A clean-gas shut-off valve closes with a plastic insert below its stem. This part carries the insert and unscrews for its renewal. Depths are from the stem's lower face.

- Stem: 10.4 mm face; hole 5.3 mm wide to 2.8 mm deep, then M5 × 0.8 to 9.4 mm. A 7.2 × 0.6 mm recess holds a 6.9 × 5.1 × 0.7 mm gasket, to be squeezed flush. Tightening: 1.5 N m.
- Insert: flat back at 2.6 mm; 13.2 mm diameter down to 4.2 mm, then a 60° cone to 12 mm. It must not drop out.
- Chamber: 17.5 mm bore, with gas flowing round the part. When shut, its floor is at 6.4 mm; the insert may lose 0.9 mm before metal touches.
- Spanner access: the bellows' 12 mm weld lip starts 1.55 mm above the stem's face.
- Closing push: up to 1.9 kN.
- Vacuum to 34.4 bar, -40 to 93 °C; no trapped gas or lubricant, Ra 0.25 µm.
- 4,000 a year.

The adapter has to hold a soft insert, unscrew, and trap no gas. It is turned from 316L, which suits the clean gas and can be electropolished.

- **Skirt:** 0.35 mm thick, rolled in over the insert's 60° cone. Its edge ends 5.4 mm below the stem's face, which leaves 1.0 mm for wear.
- **Stud:** 8 mm long, with about 4.6 mm of full thread engaged. A plain 2 mm shank passes through the gasket. Tightening pulls about 1.5 / (0.2 × 0.005) = 1,500 N; on the 10.9 mm² left between thread root and vent that is 138 MPa.
- **Vents:** a 1.5 mm drilling through the stud joins the tapped hole to the insert's back. A 1 mm side drilling opens both to the chamber.
- **Body:** 15.2 mm across, so gas has at least 1.15 mm all round. Closing puts 1,900 / 44 = 43 MPa on the stem's face.
- **Flats:** 14 mm apart and open at both ends, so a thick spanner clears the 12 mm bellows above and the 13.9 mm skirt below.

CAD program (FreeCAD, mm):

```python
"""Tip adapter. Z points up to the stem, whose lower face is at Z = 4.2."""

import math
import FreeCAD as App
import Part
from FreeCAD import Vector

M5 = 5
DRILL_POINT = 140
TIP_D = 13.2
TIP_T = 1.6
NOSE_D = 12
ADAPTER_D, ADAPTER_H, FLATS_AF = 15.2, 4.2, 14
SKIRT_T, SKIRT_L, CRIMP_ANGLE = 0.35, 1.2, 60  # the skirt is rolled in on the insert's cone
STUD_L = 8
STUD_END_D = 3.9
STUD_VENT, SIDE_VENT, SIDE_VENT_Z = 1.5, 1, 2.9  # open the tapped hole and the insert's back to the purge


def cone(large, small=0, angle=DRILL_POINT):
    """Height of a cone between two diameters."""
    return (large - small) / 2 / math.tan(math.radians(angle / 2))


def half_section(*points):
    """The face to revolve about Z, from (diameter, height) corners."""
    corners = [Vector(d / 2, 0, z) for d, z in points]
    return Part.Face(Part.makePolygon(corners + corners[:1]))


CRIMP_H = cone(TIP_D, NOSE_D, CRIMP_ANGLE)
crimped = True

top, lead = ADAPTER_H + STUD_L, (M5 - STUD_END_D) / 2
skirt, lean = TIP_D + 2 * SKIRT_T, math.radians(CRIMP_ANGLE / 2)
rim = [(TIP_D, 0), (NOSE_D, -CRIMP_H),
       (NOSE_D + 2 * SKIRT_T * math.cos(lean), -CRIMP_H - SKIRT_T * math.sin(lean))]
if not crimped:
    rim = [(TIP_D, -SKIRT_L), (skirt, -SKIRT_L)]
section = half_section((STUD_VENT, TIP_T), (TIP_D, TIP_T), *rim, (skirt, 0), (ADAPTER_D, 0), (ADAPTER_D, ADAPTER_H),
                       (M5, ADAPTER_H), (M5, top - lead), (STUD_END_D, top), (STUD_VENT, top))
adapter = section.revolve(Vector(0, 0, 0), Vector(0, 0, 1), 360)
for y in (-1.5 * FLATS_AF, FLATS_AF / 2):  # spanner flats, open at both ends and wider than the bellows
    adapter = adapter.cut(Part.makeBox(ADAPTER_D, FLATS_AF, ADAPTER_H, Vector(-ADAPTER_D / 2, y, 0)))
adapter = adapter.cut(Part.makeCylinder(SIDE_VENT / 2, FLATS_AF, Vector(0, 0, SIDE_VENT_Z), Vector(0, 1, 0)))

result = adapter.removeSplitter()
Part.show(result)
```
